When the drone lands hard, a leg bends the thin lower plate of its hub with up to 42 N m. We want a piece above each leg that brings the upper plate into play as well.

Datum is the lower plate's top face, on the leg's screw pattern; x points outboard. Four M4 button-head screws, with heads 7.6 mm across, come down here into the leg's fitting under the plate. They stand at x -13.5 and 14.5, y ±10.5, and are 16 mm long. The plate is 3 mm thick, and the fitting needs 8 mm of thread. The upper plate's underside is 50 mm above the datum. Its two M4 screws come down at x 0 and 14, y 0, and reach 7 mm in. An upright wall of the hub passes one outboard corner, on the +y side at two legs and the -y side at the others: its near face is 24.4 mm from the origin, square to a line 30° off x. The moment acts in the x-z plane. The space is dry. We use 800 a year.

Taken between plates 50 mm apart, 42 N m becomes 42/0.05 = 840 N along each sheet, which a thin plate carries far better than bending. The piece is therefore an upright web on a foot, milled from 6061 in one piece.

The foot is 39 x 30 mm and 5 mm thick. It ends at x 20 and has 4 mm corners, so it clears the hub's wall by 1 mm. With the 3 mm plate it leaves 8 mm of each 16 mm screw for the fitting below.

The web is 8 mm thick and runs the foot's full length, in the plane of the load. That thickness leaves 2 mm of metal either side of the upper M4 threads, and still clears the screw heads on the foot by 2.7 mm. Just above the foot it bends with 840 x 45 = 37,800 N mm over 2028 mm³, or 19 MPa. The upper threads are 8.5 mm deep for screws that reach 7 mm.

The model, in OpenSCAD:

```openscad
// Leg gusset. The socket's screws hold its foot on the lower plate, and the upper plate holds its web: the leg's bending goes into both as shear.

$fn = 96;
eps = 0.01;

CLEAR_M4 = 4.5;
PITCH_M4 = 0.7;
HUB_GAP = 50;
LEG_FLANGE = [-19, 23, 30];
LEG_SCREWS = [for (x = [-13.5, 14.5], y = [-10.5, 10.5]) [x, y]];
// it ties a leg's socket to the upper plate
GUSSET_X = [-19, 20];
GUSSET_FOOT = 5;
GUSSET_WEB = 8;
GUSSET_SCREWS = [[0, 0], [14, 0]];
GUSSET_TAP = 8.5;
CORNER = 4;

inner = GUSSET_X[0];
outer = GUSSET_X[1];


// A hole down from the origin.
module drill(d, depth) {
    translate([0, 0, -depth])
        cylinder(d = d, h = depth + eps);
}

// Blind tapped hole: the core runs three pitches deeper than the thread.
module tap(d, pitch, depth) {
    drill(d, depth);
    drill(d - pitch, depth + 3 * pitch);
}

module foot() {
    linear_extrude(GUSSET_FOOT)
        difference() {
            translate([(inner + outer) / 2, 0])
                offset(r = CORNER) offset(delta = -CORNER)
                    square([outer - inner, LEG_FLANGE[2]], center = true);
            for (p = LEG_SCREWS)
                translate(p) circle(d = CLEAR_M4);
        }
}

module web() {
    translate([inner, -GUSSET_WEB / 2, 0])
        cube([outer - inner, GUSSET_WEB, HUB_GAP]);
}

difference() {
    union() {
        foot();
        web();
    }
    for (p = GUSSET_SCREWS)
        translate([p[0], p[1], HUB_GAP])
            tap(4, PITCH_M4, GUSSET_TAP);
}
```
